- An upper level for light electronics above a mower's blade motor. 60 a year.
- X right, Y rearward from the motor's axis; heights from the floor that the motor stands on.
- Four posts, M5, top at 70 mm: (−76,21), (−74,−52), (76,−56), (146,58). The motor's brake screws reach up to 68 mm.
- On top: motor controller 320 g, M4 at (±61,34); converter 150 g, M4 at (108,±38); circuit board on M3 standoffs at (±57,−57) and (±57,−7); two cable clips, M5 at (±76,41).
- Free room: X from −83, where power terminals stand, to the cover at 161. From Y 3 forward the cover narrows in a straight line to X 131 at Y −64. The battery begins at Y 74.
- Two leads, 4.5 mm thick, rise past this level at X −77, Y −19 and −15, from the height actuators to the circuit board.
- Vibration, and up to 15 g in a roll-over; damp air.

The load is small: about half a kilogram, or some 80 N at 15 g, on four posts. A flat plate is enough. There are only 2 mm between the motor's brake screws and the underside, so flanges or ribs below are out.

I use 2 mm 5052 aluminium. It is light, high up in the machine, spreads the controller's heat and can stay bare in damp air. It is also thick enough for pressed-in studs and standoffs, so every unit can be fitted from above.

The plate is laser-cut in one go, with 5.5 mm holes for the posts, 4 and 5 mm for studs and 4.2 mm for the board's standoffs. Its right front edge slopes from (126,−64) to (154,2), following the cover at 5 to 6 mm. The left edge stops at X −82, short of the terminals, with a notch in it, 13 mm deep and 28 long, where the actuators' leads pass. Corners are rounded to 4 mm, because cables run past them.

One hole departs from the brief. At X −76 the left cable clip's stud would sit 6 mm from the left edge, but an M5 press-in stud needs about 7.2, or the edge bulges and the stud holds less. At X −74.5 it has 7.5 mm, and the clip just sits 1.5 mm further along its cable, still 1.5 mm clear of the controller's foot.

The model, in FreeCAD:

```python
"""Shelf. Its underside lies on z = 0, which is 70 above the floor that the motor stands on."""

import math
import FreeCAD as App
import Part
from FreeCAD import Vector

CLEAR = {3: 3.4, 4: 4.5, 5: 5.5, 6: 6.6, 8: 9, 10: 10.5}  # clearance holes
CLINCH_HOLE = {3: 4.2, 5: 6.4}


def polar(radius, angle, centre=(0, 0)):
    return centre[0] + radius * math.cos(math.radians(angle)), centre[1] + radius * math.sin(math.radians(angle))


def both_sides(points):
    """The right half of an outline or hole pattern, and its mirror image."""
    return [*points, *[(-x, y) for x, y in reversed(points)]]


CLIP_HX = 13
POSTS = [(-76, 21), (-74, -52), (76, -56), (146, 58)]
SHELF_T = 2
SHELF_OUTLINE = [(-82, -64), (126, -64), (154, 2), (154, 66), (-82, 66), (-82, -4), (-69, -4), (-69, -32), (-82, -32)]
FOOT_L = 12
DRIVER = (110, 62, 26)
CONVERTER = (64, 58, 22)
REAR_DRIVER_AT = (0, 34, 180)
CONVERTER_AT = (108, 0, 90)
SHELF_CLIPS = [(76, 54, -90), (-74.5, 54, -90)]  # the left one is further in, to keep its press-in stud 7.5 from the edge
BOARD_AT = (0, -32)
BOARD_HOLES = both_sides([(57, -25), (57, 25)])


def feet(size, at=(0, 0, 0)):
    """The two fixing holes of an electrical unit that stands at x, y, turned by an angle."""
    return [polar((size[0] + FOOT_L) / 2, at[2] + a, at) for a in (0, 180)]


SHELF_STUDS = [*feet(DRIVER, REAR_DRIVER_AT), *feet(CONVERTER, CONVERTER_AT)]
BOARD_POSTS = [(x + BOARD_AT[0], y + BOARD_AT[1]) for x, y in BOARD_HOLES]
SHELF_CLIP_STUDS = [polar(CLIP_HX, at[2], at) for at in SHELF_CLIPS]

outline = Part.makePolygon([Vector(x, y, 0) for x, y in [*SHELF_OUTLINE, SHELF_OUTLINE[0]]])
shelf = Part.Face(outline).extrude(Vector(0, 0, SHELF_T))
shelf = shelf.makeFillet(4, [e for e in shelf.Edges if e.BoundBox.ZLength > SHELF_T / 2])

holes = []
for d, places in ((CLEAR[5], POSTS), (4, SHELF_STUDS), (5, SHELF_CLIP_STUDS), (CLINCH_HOLE[3], BOARD_POSTS)):
    for x, y in places:
        holes.append(Part.makeCylinder(d / 2, SHELF_T + 2, Vector(x, y, -1)))

result = shelf.cut(holes)
Part.show(result)
```
